Each table axis of a soldering robot is a channel with a cover over it, open at both ends; this part closes an end and, at the idler's end, takes the belt's tensioning screw. From the middle of the trough's floor, the channel is 120 mm wide and its underside lies 6 mm down, while the cover's top is 48.5 mm up. There are M5 threads 44 mm either side at 28.5 mm height, and M3 threads in the cover 54 mm either side at 44.5 mm. The M4 tensioning screw runs on the centre line 4.5 mm up and pulls inward with 140 N, across a trough 34 mm wide. Its upper half is in plain view of the user, and 1200 are needed a year.

A flat plate does all of this, so it is laser-cut from 4 mm 5052 sheet, with its small holes drilled. Its outline follows channel and cover, 120 x 54.5 mm, with corners of 1.5 mm, and it is painted because it shows.

The tensioning screw loads it most. Its head pulls the plate against the channel's end, and the plate spans the 34 mm trough: 140 × 34 / 4 = 1190 N mm. A strip 20 mm high, less the 4.5 mm hole, carries that at about 29 MPa.

The M5 screws hold the plate to the axis and the M3 screws hold the cover to the plate, so the cover comes off without disturbing the belt. Both ends get the same plate. The tensioning hole stays unused at the motor's end, which costs less than keeping a second part.

The part in CadQuery (millimetres):

```python
"""Y end plate."""

import cadquery as cq

CLEAR = {3: 3.4, 4: 4.5, 5: 5.5, 6: 6.6, 8: 9}
CHANNEL_W = 120
CHANNEL_FLOOR = 6
JACK_W = 4.5
END_T = 4
Y_TOP = 48.5
END_SCREWS = [(-44, 28.5), (44, 28.5)]
COVER_PORTS = [(-54, 44.5), (54, 44.5)]

plate = (
    cq.Workplane("XY")
    .center(0, (Y_TOP - CHANNEL_FLOOR) / 2)
    .rect(CHANNEL_W, Y_TOP + CHANNEL_FLOOR)
    .extrude(END_T)
    .edges("|Z")
    .fillet(1.5)
)

result = (
    plate.faces(">Z")
    .workplane(origin=(0, 0, END_T))
    .pushPoints(END_SCREWS)
    .hole(CLEAR[5])
    .faces(">Z")
    .workplane(origin=(0, 0, END_T))
    .pushPoints(COVER_PORTS)
    .hole(CLEAR[3])
    .faces(">Z")
    .workplane(origin=(0, 0, END_T))
    .pushPoints([(0, JACK_W)])
    .hole(CLEAR[4])
)
```
